- Guides a carrier's rubber track round at the rear, and takes its tension.
- Datum: the wheel's middle, on its axis.
- The track runs on steel cores at 216 mm diameter. Two rows of rubber horns, 26 mm apart at their feet, keep it on the wheel.
- Fixed axle, with two 6204 bearings (20 x 47 x 14). A spacer 15 mm long, with a 38 mm collar, lies between their inner rings.
- Seals: 30 x 47 x 7, one outside each bearing.
- Plates stand 73 mm to each side.
- Load: 3.8 kN radial at peak pull, with knocks from stones.
- Mud must be able to fall out.
- 600 a year, two per carrier.

Steel cores and stones hammer the rim, so the wheel is ductile iron, which dents where grey iron cracks. At 600 a year a sand casting gives rim, spokes and hub in one piece from a cheap pattern.

The rim is 22 mm wide and runs between the horns with at least 2 mm to each side. It is 13 mm thick. Six windows let mud through and leave spokes 18 mm wide in a 9 mm web. If a single spoke took the whole 3.8 kN, it would see about 24 MPa. The mould parts in the middle plane, with draft to both sides.

The hub is 66 mm across and 63 long, cast solid and then bored. Each end has a 47 mm press seat for a bearing and its seal. A shoulder and a circlip locate one bearing; the other has 1 mm of room behind it and rests on the spacer.

CAD program (FreeCAD, mm):

```python
"""Idler."""

import math
import FreeCAD as App
import Part
from FreeCAD import Vector

DRAFT = 1.5
IDLER_D = 216
HUB_BORE = 40
BEARINGS = {6001: (12, 28, 8), 6202: (15, 35, 11), 6203: (17, 40, 12), 6204: (20, 47, 14), 6206: (30, 62, 16)}
WHEEL_BEARING, GRIP = BEARINGS[6204], 0.02  # GRIP comes off a bore that a ring or dowel is pressed into (N7)
IDLER_HUB_SPACER = 15
BORE_CLIP = (49.5, 1.85)  # groove to DIN 472
SEAT_ROOM = 1
IDLER_RIM_W, IDLER_RIM_T, IDLER_HUB_D, IDLER_HUB_L, WEB_T = 22, 13, 66, 63, 9
IDLER_WINDOWS = (6, 42, 86, 18)  # count, from and to radius, spoke

ORIGIN, Z_AXIS = Vector(0, 0, 0), Vector(0, 0, 1)


def polar(radius, angle, z=0):
    return Vector(radius * math.cos(math.radians(angle)), radius * math.sin(math.radians(angle)), z)


def outline(points):
    """A face in the XZ plane through corners (r, z), or (r, z, radius) where the corner is rounded."""
    corners = [Vector(p[0], 0, p[1]) for p in points]
    bends = []
    for k, p in enumerate(points):
        corner = corners[k]
        if len(p) > 2:
            back = (corners[k - 1] - corner).normalize()
            ahead = (corners[(k + 1) % len(corners)] - corner).normalize()
            half = back.getAngle(ahead) / 2
            reach = p[2] / math.tan(half)
            middle = corner + (back + ahead).normalize() * (p[2] / math.sin(half) - p[2])
            bends.append((corner + back * reach, middle, corner + ahead * reach))
        else:
            bends.append((corner,))
    edges = []
    for k, bend in enumerate(bends):
        edges.append(Part.makeLine(bends[k - 1][-1], bend[0]))
        if len(bend) > 1:
            edges.append(Part.Arc(*bend).toShape())
    return Part.Face(Part.Wire(edges))


def wheel_bore(length, spacer):
    """Points (r, z) of the bore, with a chamfer on every corner that stands out."""
    seat, bore, edge = (WHEEL_BEARING[1] - GRIP) / 2, HUB_BORE / 2, 0.8
    low, high = -spacer / 2, spacer / 2 - SEAT_ROOM
    return [
        (seat + edge, -length / 2), (seat, -length / 2 + edge), (seat, low),
        (bore + edge, low), (bore, low + edge), (bore, high - edge), (bore + edge, high),
        (seat, high), (seat, length / 2 - edge), (seat + edge, length / 2),
    ]


def clip_groove(spacer):
    top = -spacer / 2 - WHEEL_BEARING[2]
    return Part.makeCylinder(BORE_CLIP[0] / 2, BORE_CLIP[1], Vector(0, 0, top - BORE_CLIP[1]))


def lean(height, angle=DRAFT):
    return height * math.tan(math.radians(angle))


def window_wire(windows, z):
    """The edge of the first opening at height z, which widens by 5 degrees."""
    count, inner, outer, spoke = windows
    corner, grow, middle = 9, lean(z, 5), 180 / count

    def rounding(ring, way):
        """Points on the ring, in the corner and on the spoke."""
        radius, y = ring - way * corner, spoke / 2 + corner
        centre = Vector(math.sqrt(radius**2 - y**2), y, 0)
        to_ring, to_spoke = centre * (way / radius), Vector(0, -1, 0)
        lift = centre + Vector(0, 0, z)
        return [lift + d * (corner + grow) for d in (to_ring, (to_ring + to_spoke).normalize(), to_spoke)]

    def across(p):
        """The same point at the next spoke."""
        c, s = math.cos(math.radians(2 * middle)), math.sin(math.radians(2 * middle))
        return Vector(p.x * c + p.y * s, p.x * s - p.y * c, p.z)

    a, b, c = rounding(inner, -1)
    f, e, d = rounding(outer, 1)
    a2, b2, c2, d2, e2, f2 = [across(p) for p in (a, b, c, d, e, f)]
    curves = [
        Part.Arc(a, b, c),
        Part.LineSegment(c, d),
        Part.Arc(d, e, f),
        Part.Arc(f, polar(outer + grow, middle, z), f2),
        Part.Arc(f2, e2, d2),
        Part.LineSegment(d2, c2),
        Part.Arc(c2, b2, a2),
        Part.Arc(a2, polar(inner - grow, middle, z), a),
    ]
    return Part.Wire([curve.toShape() for curve in curves])


def cast_wheel(hub_d, hub_l, rim, windows):
    """A spoked wheel as cast, parted in its middle plane. rim: its inner and outer radius."""
    hub, web, face = hub_l / 2, WEB_T / 2, IDLER_RIM_W / 2
    half = [(hub_d / 2 - lean(hub, 2), hub), (hub_d / 2, web, 5), (rim[0], web, 3), (rim[0] + lean(face - web, 10), face, 1.5)]
    half += [(rim[1] - lean(face), face, 2)]
    wheel = outline([(0, hub), *half, (rim[1], 0), (0, 0)]).revolve(ORIGIN, Z_AXIS, 360)
    opening = Part.makeLoft([window_wire(windows, 0), window_wire(windows, web + 2)], True, True)
    for k in range(windows[0]):
        wheel = wheel.cut(opening.rotated(ORIGIN, Z_AXIS, k * 360 / windows[0]))
    return wheel.fuse(wheel.mirror(ORIGIN, Z_AXIS)).removeSplitter()


def make_idler():
    idler = cast_wheel(IDLER_HUB_D, IDLER_HUB_L, (IDLER_D / 2 - IDLER_RIM_T, IDLER_D / 2), IDLER_WINDOWS)
    bore = outline([(0, -IDLER_HUB_L / 2), *wheel_bore(IDLER_HUB_L, IDLER_HUB_SPACER), (0, IDLER_HUB_L / 2)])
    idler = idler.cut(bore.revolve(ORIGIN, Z_AXIS, 360))
    return idler.cut(clip_groove(IDLER_HUB_SPACER)).removeSplitter()


result = make_idler()
Part.show(result)
```
